Two laser scanners look out above the roof of a robot's body. Each comes up through a hole large enough to lift it out for service, and this trim closes the gap left around it. Datum: the scanner's axis and the roof's upper face.

- Roof: 3 mm thick, round hole of 73 mm.
- Scanner: 50 mm across where it passes the roof, with a 71 mm flange below. Its window begins 15 mm above the roof and must stay free. Its 4 mm cable leaves over the flange, on the side away from the body's corner, with its top 4.5 mm below the roof's upper face.
- Towards the body's corner, at 45 degrees, the roof ends 42 mm from the axis. On the opposite side a wall stands 49 mm from it.
- The trim must come off without tools and leave the whole hole open.
- It must not touch the scanner.
- Indoors, no load but handling; colour as the roof; two per robot, 3,000 a year.

With no load to carry, this is a thin ABS moulding that holds itself. The plate is 1.5 mm thick, far below the scanner's window. Its 52 mm hole leaves 1 mm all round the scanner.

The plate is a 78 mm square with 16 mm corners, so it covers the rim of the hole by 2.5 mm at its flats. The outer corner is cut off at 45 degrees, 39.3 mm from the axis, to stay inside the roof's edge. The inner corner is trimmed to keep 3 mm from the wall.

A round spigot, 72.8 mm across with a 1.3 mm wall, centres it in the roof. A bead all round it, 0.35 mm larger in radius than the hole, would snap under the roof but not come off again by hand. Squeezing through would strain the ring by 0.35 / 36.5, about 1 %, which ABS takes. But a closed ring is stiff: squeezing its 1.3 x 5 mm section by 1 % takes 2π x 2,200 x 6.5 x 0.0096 = 860 N all round, or still some 600 N if the squeeze fades out towards the plate. On a bead whose upper face slopes at 42 degrees, that is a pull of over 500 N even without friction.

So the spigot is slit to free three tabs, 5 mm wide and thinned from inside to 0.8 mm, with the bead on these alone and only 0.25 mm past the hole. Each tab bends at 2,200 x 5 x 0.8³ x 0.25 / (4 x 3.5³) = 8.2 N. Its bead's upper face slopes at 35 degrees, so with friction of 0.4 it lets go at a pull of 8.2 x (0.7 + 0.4) / (1 - 0.7 x 0.4) = 12.5 N. Its strain is 1.5 x 0.8 x 0.25 / 3.5², about 2.4 %, which ABS takes for a short snap. But a straight pull must free all three, 3 x 12.5 = 38 N, and the plate lies flat on the roof with no edge to pull at. So it also has a notch for a fingernail under one of its two uncut corners, 15.6 mm wide, 2 mm deep and 0.7 mm high, with a tab next to it. Lifted there, the plate tilts over the opposite corner and that tab lets go first, at 12.5 x 85 / 97 = 11 N.

The spigot reaches 5 mm below the roof's upper face, and a whole ring would run 0.5 mm into the scanner's cable. So it has a gap 6 mm wide where the cable passes, 1 mm more than the cable on each side.

The part in build123d (millimetres):

```python
"""Lidar bezel."""

from functools import cache
from math import hypot, sqrt
from build123d import *

BODY_X, BODY_Y, BODY_DIAGONAL, BODY_R = 243, 386, 563, 38  # a corner's facet lies on x + y = diagonal
SHOULDER_IN = 22
WALL = 3
PEDESTAL_X = 156
PEDESTAL_Y = 287
PEDESTAL_DIAGONAL = 402
PEDESTAL_R = 30
LIDAR = (174, 298)
LIDAR_D = 50
BEZEL = 78
BEZEL_T = 1.5
LIDAR_HOLE = 73
BEZEL_BEAD = 0.25
BEZEL_TAB_W, BEZEL_SLIT = 5, 1.5
BEZEL_CABLE_GAP = 6
BEZEL_NOTCH = (46.5, 0.7)  # for a fingernail, under a corner: its back's distance from the axis, height


def turned(profile):
    """A body of revolution about z from (radius, z) corners."""
    with BuildPart() as part:
        with BuildSketch(Plane.XZ):
            Polygon(*profile, align=None)
        revolve(axis=Axis.Z)
    return part.part


def figure(corners, r=0, rounded=None):
    """A polygon; r rounds all its corners, or those listed."""
    with BuildSketch() as sketch:
        area = sum(a[0] * b[1] - a[1] * b[0] for a, b in zip(corners, [*corners[1:], corners[0]]))
        Polygon(*(corners if area > 0 else corners[::-1]), align=None)
        if r:
            fillet([v for v in sketch.vertices() if any(hypot(v.X - x, v.Y - y) < 1e-4 for x, y in rounded or corners)], r)
    return sketch.sketch


def octagon(x, y, diagonal, r, inset=0):
    x, y, diagonal = x - inset, y - inset, diagonal - inset * sqrt(2)
    quarter = [(x, diagonal - x), (diagonal - y, y)]
    half = quarter + [(-u, v) for u, v in reversed(quarter)]
    return figure(half + [(-u, -v) for u, v in half], r - inset)


def body_plan(inset):
    return octagon(BODY_X, BODY_Y, BODY_DIAGONAL, BODY_R, inset)


BEZEL_R = LIDAR_HOLE / 2 - 0.1
BEZEL_SPIGOT = [(BEZEL_R - 1.3, 0), (BEZEL_R - 1.2, -WALL - 2), (BEZEL_R - 0.3, -WALL - 2), (BEZEL_R, -WALL - 0.5), (BEZEL_R, 0)]
BEZEL_SNAP = [(BEZEL_R - 0.8, 0), (BEZEL_R - 0.75, -WALL - 2), (BEZEL_R - 0.3, -WALL - 2), (BEZEL_R + 0.1 + BEZEL_BEAD, -WALL - 0.5), (BEZEL_R, -WALL), (BEZEL_R, 0)]


@cache
def bezel_tab():
    """A thin tab of the spigot, whose bead snaps under the roof."""
    with BuildPart() as part:
        add(turned(BEZEL_SNAP))
        with Locations((BEZEL_R, 0, 0)):
            Box(6, BEZEL_TAB_W, 20, mode=Mode.INTERSECT)
    return part.part


@cache
def make_lidar_bezel():
    with BuildPart() as part:
        add(turned(BEZEL_SPIGOT))
        with PolarLocations(BEZEL_R, 3, -45):  # room for the tabs, the first of them by the notch
            Box(6, BEZEL_TAB_W + 2 * BEZEL_SLIT, 20, mode=Mode.SUBTRACT)
        with PolarLocations(BEZEL_R, 1, 225):  # for the lidar's cable
            Box(6, BEZEL_CABLE_GAP, 20, mode=Mode.SUBTRACT)
        add([Rot(0, 0, 120 * k - 45) * bezel_tab() for k in range(3)])
        with BuildSketch():
            RectangleRounded(BEZEL, BEZEL, 16)
            add(Pos(-LIDAR[0], -LIDAR[1]) * body_plan(SHOULDER_IN + 3), mode=Mode.INTERSECT)
            add(Pos(-LIDAR[0], -LIDAR[1]) * octagon(PEDESTAL_X, PEDESTAL_Y, PEDESTAL_DIAGONAL, PEDESTAL_R, -3), mode=Mode.SUBTRACT)
            Circle(LIDAR_D / 2 + 1, mode=Mode.SUBTRACT)
        extrude(amount=BEZEL_T)
        with PolarLocations(BEZEL_NOTCH[0], 1, -45):
            Box(10, 20, 2 * BEZEL_NOTCH[1], align=(Align.MIN, Align.CENTER, Align.CENTER), mode=Mode.SUBTRACT)
    return part.part


result = make_lidar_bezel()
```
